The handle of an oven drawer is a round stainless bar held off the drawer's front by two identical posts, 64 mm apart. Design the post.

Distances are from the drawer's outer face. This is 1 mm painted steel, estimated at 62 °C, with a 4.5 mm hole for each post that can be reached from inside. The bar is 9 mm thick, and its axis lies 20 mm out. On the side toward the drawer it has a 5.1 mm hole for each post, 4.5 mm deep, with its floor on the axis.

Fingertips go between bar and drawer. The bar must stay below 55 °C, so the post should pass little heat. Take 25 N at the bar's axis, in any direction and on one post alone. With two in each oven, we need 6,000 a year.

The post must hold the bar firmly yet carry little heat to it. I turn it from 304, which conducts poorly for a metal and can be silver-brazed into the bar, and polish it.

It stands on a foot 9 mm across, which covers the drawer's 4.5 mm hole. Above the foot it tapers from 7.5 to 5 mm. The tip has a section of 20 mm², against 64 mm² for a straight 9 mm post, so less heat gets through and the fingers have more room. The last 4.5 mm are a plain 5 mm round that fills the bar's hole and seats on its floor.

An M4 thread, 7 mm deep, takes a screw from inside the drawer. An M4 x 8 with a spring washer reaches about 6 mm into it and doesn't bottom.

The most stressed section is where the drilled hole ends, 9 mm up. There 25 N acts on a lever of 11 mm: 275 N mm / 26.8 mm³ = 10 MPa, which is very little for this steel.

The model, in build123d:

```python
"""Handle post."""

from build123d import *

ON = (Align.CENTER, Align.CENTER, Align.MIN)
PITCH = {3: 0.5, 4: 0.7, 6: 1, 10: 0.75}
HANDLE_D = 9
HANDLE_REACH = 20
POST_FOOT_D, POST_FOOT_L, POST_ROOT_D, POST_ROOT_L, POST_TIP_D = 9, 4.5, 7.5, 5.5, 5
POST_NECK = HANDLE_REACH - HANDLE_D / 2
POST_THREAD = 7
POST_DRILLED = 9

with BuildPart() as post:
    with BuildSketch(Plane.XZ):
        Polygon((0, 0), (POST_FOOT_D / 2, 0), (POST_FOOT_D / 2, POST_FOOT_L), (POST_ROOT_D / 2, POST_ROOT_L), (POST_TIP_D / 2, POST_NECK), (POST_TIP_D / 2, HANDLE_REACH), (0, HANDLE_REACH), align=None)
    revolve(axis=Axis.Z)
    Cylinder(4 / 2, POST_THREAD, align=ON, mode=Mode.SUBTRACT)
    Cylinder((4 - PITCH[4]) / 2, POST_DRILLED, align=ON, mode=Mode.SUBTRACT)

result = post.part
```
